A wafer aligner stands on four slender columns above a deck, and a plate part of the way up must tie these columns together. Measured from the aligner's vertical axis, the columns lie 78 mm to each side and 84.5 mm to front and back. Each is a long M5 screw through a pillar, 16 mm across and 67 mm high, below the plate, and a spacer, 14 mm across and 16 mm high, above it. They carry 4 kg, and now and then a press of 180 N straight down on the axis. A vacuum tube and a motor cable come up through the middle. There is room for 110 mm to each side and 150 mm to front and back. The need is 20 a year.

The load passes from spacer to pillar through the plate's thickness, about 55 N at each column, so the plate isn't bent. Its task is to stop the columns from leaning one by one.

A flat piece of steel S235, 8 mm thick and 190 x 250 mm, does this. Its faces give every pillar and spacer a common level. It is laser-cut and drilled, then blackened, which adds almost nothing to the thickness at those seats.

Four plain 5.5 mm holes let the long screws through, with 17 mm from each centre to the side edges, so the 16 mm pillars bear fully. A 30 mm hole on the axis passes tube and cable. The plate reaches further beyond the axis at one end than at the other.

The model, in FreeCAD:

```python
"""Aligner plate."""

import FreeCAD as App
import Part
from FreeCAD import Vector

CLEARANCE = {5: 5.5}

# xmin, ymin, zmin, xmax, ymax, zmax
ALIGNER = App.BoundBox(-897, 1400, 1030, -697, 1617, 1184)
ALIGNER_PLATE = App.BoundBox(ALIGNER.XMin + 5, ALIGNER.YMin, 1003, ALIGNER.XMax - 5, 1650, 1011)
ALIGNER_FEET = [
    (x, y)
    for x in (ALIGNER.XMin + 22, ALIGNER.XMax - 22)
    for y in (ALIGNER.YMin + 24, ALIGNER.YMax - 24)
]


def make_aligner_plate():
    low = Vector(ALIGNER_PLATE.XMin, ALIGNER_PLATE.YMin, ALIGNER_PLATE.ZMin)
    thickness = ALIGNER_PLATE.ZLength
    plate = Part.makeBox(ALIGNER_PLATE.XLength, ALIGNER_PLATE.YLength, thickness, low)
    plate = plate.makeFillet(3, [e for e in plate.Edges if e.BoundBox.ZLength > thickness / 2])

    holes = [
        Part.makeCylinder(CLEARANCE[5] / 2, thickness + 2, Vector(x, y, low.z - 1))
        for x, y in ALIGNER_FEET
    ]
    # cable and vacuum way
    holes.append(Part.makeCylinder(30 / 2, thickness + 2, Vector(ALIGNER.Center.x, ALIGNER.Center.y, low.z - 1)))

    # the plate's low corner is its origin
    return plate.cut(holes).translated(low * -1)


result = make_aligner_plate()
Part.show(result)
```
